- Three of these hold a robot's controller board down. Pupils undo them with their fingers each time they change the cells, so they must last for years of lessons.
- Each goes on an M3 stud that stands 4 mm out of the board's top face, through a 3.2 mm hole.
- The hole's centre is 5 mm from the board's edges.
- Load: the robot gets picked up by its board, which may put its whole weight, 4.3 N, on one nut.
- Dry indoor use.
- 9,000 a year.

An ordinary M3 nut is 2.4 mm high, too low for fingers. This one is 8 mm long: the lower half takes the 4 mm of stud, and the upper half is there to be gripped.

It is turned from 5.5 mm hexagon brass bar. The flats give the fingers hold without knurling, and still take a spanner if a nut is stuck. Brass cuts and taps easily and makes a thread that stands frequent use; 4.3 N is nothing to it.

The thread goes right through and both ends are chamfered alike, so it can be put on either way up. The flat end face bears on the board as a ring of 5.5 mm outside diameter round the 3.2 mm hole.

The model, in FreeCAD:

```python
"""Thumb nut."""

import math

import FreeCAD as App
import Part
from FreeCAD import Vector

M3 = 3
THUMB_L, THUMB_AF = 8, 5.5


def outline(points):
    """A closed outline on YZ; it is the half section (radius, height) of a round piece."""
    corners = [Vector(0, radius, height) for radius, height in points]
    return Part.Face(Part.makePolygon(corners + corners[:1]))


def hexagon(across_flats):
    radius = across_flats / 2 / math.cos(math.pi / 6)
    corners = [
        Vector(radius * math.cos(i * math.pi / 3), radius * math.sin(i * math.pi / 3), 0)
        for i in range(6)
    ]
    return Part.Face(Part.makePolygon(corners + corners[:1]))


flat, r = THUMB_AF / 2, M3 / 2
nut = hexagon(THUMB_AF).extrude(Vector(0, 0, THUMB_L))
turned = outline(
    [(r, 0.1), (r + 0.1, 0), (flat, 0), (flat + 0.5, 0.5), (flat + 0.5, THUMB_L - 0.5), (flat, THUMB_L), (r + 0.1, THUMB_L), (r, THUMB_L - 0.1)]
).revolve(Vector(0, 0, 0), Vector(0, 0, 1), 360)
nut = nut.common(turned)

result = nut
Part.show(result)
```
